Fresh plastic under a 3D printer's nozzle is cooled by two small blowers, and each needs a part that carries the blower on the print head and leads its air to the nozzle's tip. With that tip as datum, the head's arm ends in a flat face 73 mm out from the nozzle's axis, 73 to 83 mm up, and takes two 2.9 mm tapping screws 11 mm to each side of the middle, 78 mm up. A 14 mm bar crosses under the arm, 62 mm out and 67 mm up, with rods starting 55 mm to each side. The heater block, at 250 °C, reaches 12 mm toward the part, between 6 and 26 mm up. The blower is 40 x 40 x 20 mm, with a 26 mm wide mouth in one edge and two M3 holes on a diagonal, 17.5 mm each way from its centre. 20 a year.

The air has to pass under the bar, drop and narrow on its way in. That makes a curved, closed passage, which powder-printed PA12 gives without supports or a seam.

The blower is tilted by 25 degrees, and the outlet keeps the same direction. The outlet's middle is 23 mm from the axis and 10 mm up; 23 × tan 25° = 10.7 mm, so the jet meets the axis just below the tip, where the plastic is laid. The outlet's lower edge stays about 6 mm above the print, and its nearest edge some 9 mm from the heater block.

Inside, the passage shrinks from 16.4 x 26.4 mm to 11.4 x 5.4 mm, which speeds up the air. The walls are 1.8 mm. A 6 mm side plate takes the blower on two heat-set M3 inserts, and a 3 mm tab screws to the arm's end. The blower comes off before the duct, as it stands in the way of a straight screwdriver on the tab's screws.

The upper insert's 4 mm hole is centred 75.7 mm from the axis. A side plate that ended flush with the arm's face, at 73 mm, would leave only 0.7 mm of nylon beside it, and the hot insert would bulge or split that. So the plate's edge reaches in to 71 mm from the axis, between 63 and 72 mm up; that leaves 2.7 mm beside the hole, and stays 2 mm clear of the bar and 1 mm below the arm.

CAD program (CadQuery, mm):

```python
"""Fan duct. The print head's arm lies along +Y, Z is up, and the origin is on the nozzle's axis, 67 mm above its tip."""

import math
import cadquery as cq

PLATE_LOW = 6
PLATE_TOP = 16
PLATE_R = 73
FAN_W = 40
BLOWER_R, BLOWER_Z, BLOWER_T, BLOWER_TILT, BLOWER_HOLE, BLOWER_MOUTH = 99, -10, 20, 25, 17.5, (-18.5, 8.5)
DUCT_WALL, DUCT_FLANGE, DUCT_SCREW_X, DUCT_SCREW_Z, DUCT_TAB = 1.8, 6, 11, 11, 3
DUCT_ROWS = [(56, -29, 18, 17), (39, -46, 16, 11), (23, -57, 15, 9)]  # from the blower to the outlet: radius, z, width, height
DUCT_EDGE = 71  # the side plate reaches in under the arm, for enough nylon beside the upper insert
CLEAR = {2.9: 3.3, 3: 3.4, 4: 4.5, 5: 5.5, 8: 9}


def polar(r, angle):
    return r * math.cos(math.radians(angle)), r * math.sin(math.radians(angle))


def section(w, h, wall):
    """A rounded rectangle, set in by the wall."""
    return cq.Sketch().rect(w - 2 * wall, h - 2 * wall).vertices().fillet(3 - wall).reset()


BLOWER = cq.Plane(origin=(-BLOWER_T / 2, BLOWER_R, BLOWER_Z), xDir=(0, *polar(1, BLOWER_TILT)), normal=(1, 0, 0))
BLOWER_HOLES = [(s * BLOWER_HOLE, -s * BLOWER_HOLE) for s in (-1, 1)]

half, (low, high) = FAN_W / 2, BLOWER_MOUTH
side = [
    BLOWER.toWorldCoords((x, y, 0)).toTuple()[1:]
    for x, y in ((-half - 3, 11), (-half - 3, -half - 2), (half + 2, -half - 2), (half + 2, -13), (-12, half + 3.5))
]
root = cq.Plane(
    origin=BLOWER.toWorldCoords((-half, (low + high) / 2, BLOWER_T / 2)), xDir=(1, 0, 0), normal=BLOWER.xDir
)


def channel(wall):
    """The loft from the blower to the outlet, set in by the wall."""
    sections = [section(BLOWER_T, high - low + 3, wall).moved(cq.Location(root) * cq.Location((0, 0, -3)))]
    for r, z, w, h in DUCT_ROWS:
        plane = cq.Plane(origin=(0, r, z), xDir=(1, 0, 0), normal=BLOWER.xDir)
        sections.append(section(w, h, wall).moved(cq.Location(plane)))
    wires = [sketch.faces().val().outerWire() for sketch in sections]
    return cq.Workplane(obj=cq.Solid.makeLoft(wires))


duct = (
    cq.Workplane("YZ", origin=(-BLOWER_T / 2 - DUCT_FLANGE, 0, 0))
    .polyline([*side, (PLATE_R, PLATE_LOW), (PLATE_R, PLATE_LOW - 1), (DUCT_EDGE, PLATE_LOW - 1), (DUCT_EDGE, -4)])
    .close()
    .extrude(DUCT_FLANGE)
)
tab = (
    cq.Workplane("XY", origin=(-BLOWER_T / 2 - DUCT_FLANGE, PLATE_R, 3))
    .box(BLOWER_T + 2 * DUCT_FLANGE, DUCT_TAB, PLATE_TOP - 3, centered=False)
    .edges("|Y")
    .fillet(2)
)
flange = cq.Workplane(root).rect(BLOWER_T + 2, high - low + 4).extrude(-3)
mouth = cq.Workplane(root).placeSketch(section(BLOWER_T, high - low + 3, DUCT_WALL)).extrude(-3)
blower_holes = cq.Workplane(BLOWER).pushPoints(BLOWER_HOLES).circle(4 / 2).extrude(-DUCT_FLANGE)
screw_holes = (
    cq.Workplane("XZ", origin=(0, PLATE_R, 0))
    .pushPoints([(s * DUCT_SCREW_X, DUCT_SCREW_Z) for s in (-1, 1)])
    .circle(CLEAR[2.9] / 2)
    .extrude(-DUCT_TAB)
)

result = (
    duct.union(tab)
    .union(flange)
    .union(channel(0))
    .cut(channel(DUCT_WALL))
    .cut(mouth)
    .cut(blower_holes)
    .cut(screw_holes)
)
```
